This part lets a spring throw a switch's crank. A lever winds it, the spring takes over, and it strikes the crank. 20,000 a year, 10,000 operations each.

Datum: the shaft's axis and the right wall's inner face. Angles rise from straight forward, switch off.
- It turns freely on the crank's 6 mm shaft, between a fixed rim 4 mm off the wall and the crank's bend, which starts at 9 mm and may be overlapped by up to 1 mm.
- Spring: up to 235 N, 8.75 mm off the wall, on a pin with a 4.5 mm tenon, 21 mm out at 200°.
- Lever's lug: 6 mm wide, 14.5 to 17.5 mm out, centred at 134.3°. It moves 28° towards the pin before driving, and has 50° of play in all.
- Crank's arm: 6 mm rod at 4°, centred 17 mm off the wall. It has 70° of play, and is struck with up to 800 N (estimate).
- Fixed stop: edge 20.3 mm out at 69.8°, up to 9 mm off the wall.

All the contacts lie round one shaft, so a single 3 mm stamping can carry them, zinc plated. It is 30MnB5, hardened and tempered for the sake of the two lugs described below.

The ear for the pin has a 6.5 mm radius, and its flank is what the lever's lug pushes on closing. On the lug's other side a finger, 9 mm wide and 24 long, stands at 82.6°. It takes the lever's push on opening and also lands on the fixed stop. Ear and finger together set the lug's 50° of play.

Two lugs, 9 mm wide, are bent up to straddle the crank's arm, 127.3° apart between centres, which leaves the 70°. They stand 15 mm high, so they reach 2.25 mm past the middle of the arm. The arm strikes their edges, so in their upright part the 9 mm width resists the blow. At the root the strip lies flat, and 800 N acting 11.25 mm above its middle twists it with 9 N·m. On a section of 9 x 3 mm that is about 420 MPa of shear, twice the 205 MPa at which S355 yields. So I make the disc of 30MnB5, formed soft, then hardened and tempered to 36 to 39 HRC, which yields at about 580 MPa in shear. Steel so hard can turn brittle in plating, so the disc is baked straight afterwards. The lugs' fatigue life is the thin point and needs testing.

The spring pulls to one side of the plate. I extrude the 6.2 mm bore into a neck, 5.2 mm long in all, which reaches past the spring's line and keeps the disc from cocking.

The model, in CadQuery:

```python
"""Disc. Turns on the crank, whose arm its two lugs straddle. The lever's lug plays between its finger and the ear that carries the spring rod.

From the shaft's axis x runs forward and y up. z = 0 is the face towards the right wall, 4.25 mm off it, and z runs away from the wall."""

from math import asin, atan, degrees, hypot
import cadquery as cq

LEVER_SWING = 120
DEAD_CENTRE = 70
FREE_PLAY = 70
DISC_T = 3  # 30MnB5, formed soft, then hardened and tempered to 36 to 39 HRC: the crank's blow twists the lugs' roots
DISC_R = 10
DISC_BORE = 6.2
DISC_NECK = 2.2
EAR_R = 6.5
FINGER_W = 9
FINGER_L = 24
LUG_AT, LUG_W, LUG_OUT = 14.5, 9, 12
CRANK_STOP_T = 2.5
CRANK_STOP_AT = 19.5
PIN_AT = 21
PIN_TENON_D = 4.5
CRANK_D = 6
CRANK_OFF = 4
RIVET_PLAY = 0.05
CRANK_SWING = LEVER_SWING - FREE_PLAY
CRANK_ON = CRANK_OFF + CRANK_SWING
PIN_OFF = -90 - DEAD_CENTRE  # dead centre is straight down


def apart(at, offset, width):
    """The angle from a lug to a radial arm of that width which touches the lug's corner (at, offset)."""
    return degrees(atan(offset / at) + asin(width / 2 / hypot(at, offset)))


LUG_ANGLE = apart(LUG_AT, LUG_W / 2, CRANK_D)
FINGER_OFF = CRANK_ON + apart(CRANK_STOP_AT, CRANK_D / 2 + CRANK_STOP_T, FINGER_W)


def lug(t, out):
    """A lug that meets the crank's arm, from the axis outward."""
    return (
        cq.Workplane("XZ")
        .lineTo(LUG_AT - t, 0)
        .tangentArcPoint((2 * t, 2 * t))
        .lineTo(LUG_AT + t, t + out)
        .lineTo(LUG_AT, t + out)
        .lineTo(LUG_AT, 2 * t)
        .tangentArcPoint((-t, -t))
        .lineTo(0, t)
        .close()
        .extrude(LUG_W / 2, both=True)
    )


def collar(body, d, t, length=None):
    """A hole that is extruded from sheet t thick; a tapped one is one diameter long."""
    neck = cq.Workplane("XY").circle((d + t) / 2).extrude(length or d)
    bore = cq.Workplane("XY").circle(d / 2).extrude(length or d)
    return body.union(neck).cut(bore)


ear = (
    cq.Workplane("XY")
    .moveTo(PIN_AT / 2, 0)
    .slot2D(PIN_AT + 2 * EAR_R, 2 * EAR_R)
    .moveTo(PIN_AT, 0)
    .circle(PIN_TENON_D / 2 + RIVET_PLAY)
    .extrude(DISC_T)
    .rotate((0, 0, 0), (0, 0, 1), PIN_OFF)
)
finger = (
    cq.Workplane("XY")
    .box(FINGER_L, FINGER_W, DISC_T, centered=(False, True, False))
    .edges("|Z")
    .fillet(1.5)
    .rotate((0, 0, 0), (0, 0, 1), FINGER_OFF)
)

disc = cq.Workplane("XY").circle(DISC_R).extrude(DISC_T).union(ear).union(finger)
for angle in (CRANK_OFF + LUG_ANGLE, CRANK_OFF - FREE_PLAY - LUG_ANGLE):
    disc = disc.union(lug(DISC_T, LUG_OUT).rotate((0, 0, 0), (0, 0, 1), angle))
disc = collar(disc, DISC_BORE, DISC_T, DISC_T + DISC_NECK)  # reaches past the spring's line, so that the disc doesn't cock

result = disc
```
